One sheet of the iron stack in a two-phase stepper motor. Datum: motor axis, X and Y square to the motor's sides.

- Rotor: 47.84 mm across, 50 teeth 1.2 mm wide, gap 0.08 mm all round.
- Eight coils, every 45° from X. Their wires lie 5.8 to 8.8 mm either side of each coil's centreline and 27.8 to 36.1 mm out along it, except the last wire, which lies 7.8 to 8.8 mm aside and 26.8 to 27.8 mm out. Film of 0.25 mm goes between wire and iron. The winding needle enters from the bore and needs 2.5 mm.
- Four M4 clamping screws at (-24.5, 38.5) and its quarter turns.
- End insulators locate by pegs up to 2.45 mm thick on a 40 mm radius at 22.5° and 157.5°, mirrored at the other end.
- Stay inside an 86 mm square and clear 10 mm screw heads on a 69.6 mm square.
- Flux alternates at up to 833 Hz; up to 8 N m passes from face to face.
- 3,480,000 a year.

Nearly 3.5 million a year means a progressive die. Steel DC01 of 0.46 mm punches cleanly, but it is the wrong steel for 833 Hz. Thin sheet limits eddy currents only if each sheet is insulated from the next, and DC01 comes bare; its resistivity is also only about 0.13 µΩ m, against 0.42 for electrical steel. The sheet is therefore electrical steel with an insulating coating, M400-50A, 0.50 mm thick. The 80 mm stack takes 160 of these, against 174 of 0.46 mm, so the brief's 3,480,000 a year become 3,200,000.

The bore is 48 mm for the 0.08 mm gap. Each pole carries six teeth, cut by gaps 1.8 mm wide and 1.3 deep, which leave teeth 1.2 mm wide like the rotor's. Poles are 11 mm wide, so film and wire fit beside them. A pole's flux splits two ways, so the yoke needs half that width, and has about 5.5 mm at its narrowest. Slot mouths are 2.6 mm for the needle.

Four more 4.5 mm holes mirror the screw holes, and there are eight peg holes of 2.5 mm. A sheet therefore fits either face up and at any quarter turn. The corners are cut back to 28.5 mm from the X and Y centrelines for the screw heads. Eight grooves 0.5 mm deep take the stack's weld seams below the outside faces.

The part in build123d (millimetres):

```python
"""Stator sheet."""

from math import cos, radians, sin, tan
from build123d import *

BODY, RELIEF, LOBE_R, RELIEF_R = 85.5, 28.5, 4, 5
TIE_AT = (-24.5, 38.5)
TIE_HOLE = 4.5
SHEET_T = 0.5  # M400-50A, with an insulating coating on both faces
BORE = 48
POLES, POLE_W, POLE_TEETH = 8, 11, 6
SLOT_BACK, SHOE, SLOT_MOUTH, SLOT_CORNER = 37, 27.5, 2.6, 1.2
ROTOR_TEETH, GAP_W, GAP_DEPTH = 50, 1.8, 1.3
TOOTH_PITCH = 360 / ROTOR_TEETH
SEAM_AT, SEAM_R, SEAM_DEPTH = 17.25, 6.5, 0.5  # grooves for the stack's weld seams
LUG_R = 40
PEG_HOLE = 2.5


def slope(angle):
    return tan(radians(angle))


def turned(point, angle):
    """A point of the XY plane, turned about the axis."""
    a = radians(angle)
    return point[0] * cos(a) - point[1] * sin(a), point[0] * sin(a) + point[1] * cos(a)


def fourfold(point):
    return [turned(point, 90 * k) for k in range(4)]


TIES, SPARE_HOLES = fourfold(TIE_AT), fourfold((-TIE_AT[0], TIE_AT[1]))
POLE_ANGLES = [360 / POLES * k for k in range(POLES)]
SLOT_ANGLES = [angle + 180 / POLES for angle in POLE_ANGLES]
PEG_HOLES = [turned((LUG_R, 0), angle) for angle in SLOT_ANGLES]
GAP_ANGLES = [pole + TOOTH_PITCH * (k - POLE_TEETH / 2) for pole in POLE_ANGLES for k in range(1, POLE_TEETH)]
SEAMS = [at for side in (-1, 1) for at in fourfold((side * SEAM_AT, BODY / 2 + SEAM_R - SEAM_DEPTH))]


def body_outline(grow=0.0):
    """The section of the body: a square whose corners are relieved for the mounting bolts."""
    size, relief = BODY + 2 * grow, RELIEF + grow
    with BuildSketch() as outline:
        Rectangle(size, size)
        with GridLocations(size, size, 2, 2):
            Rectangle(size - 2 * relief, size - 2 * relief, mode=Mode.SUBTRACT)
        fillet(outline.vertices().filter_by(lambda v: max(abs(v.X), abs(v.Y)) > relief + 1), LOBE_R + grow)
        fillet(outline.vertices().filter_by(lambda v: max(abs(v.X), abs(v.Y)) < relief + 1), RELIEF_R - grow)
    return outline.sketch


def slot_outline(inset=0.0):
    """The winding slot on the X axis, without its mouth."""
    side = POLE_W / 2 + inset
    edge = lambda x: x * slope(180 / POLES) - side / cos(radians(180 / POLES))
    near, far = SHOE + inset, SLOT_BACK - inset
    with BuildSketch() as outline:
        Polygon((near, -edge(near)), (far, -edge(far)), (far, edge(far)), (near, edge(near)), align=None)
        fillet(outline.vertices(), SLOT_CORNER - inset)
    return outline.sketch


with BuildPart() as sheet:
    with BuildSketch():
        add(body_outline())
        Circle(BORE / 2, mode=Mode.SUBTRACT)
        with PolarLocations(0, POLES, start_angle=SLOT_ANGLES[0]):
            add(slot_outline(), mode=Mode.SUBTRACT)
        with PolarLocations((BORE / 2 + SHOE) / 2, POLES, start_angle=SLOT_ANGLES[0]):
            Rectangle(SHOE - BORE / 2 + 2, SLOT_MOUTH, mode=Mode.SUBTRACT)
        with Locations([Rot(0, 0, angle) * Pos(BORE / 2, 0) for angle in GAP_ANGLES]):
            SlotOverall(2 * GAP_DEPTH, GAP_W, mode=Mode.SUBTRACT)
        with Locations(TIES + SPARE_HOLES):
            Circle(TIE_HOLE / 2, mode=Mode.SUBTRACT)
        with Locations(PEG_HOLES):
            Circle(PEG_HOLE / 2, mode=Mode.SUBTRACT)
        with Locations(SEAMS):
            Circle(SEAM_R, mode=Mode.SUBTRACT)
    extrude(amount=SHEET_T)

result = sheet.part
```
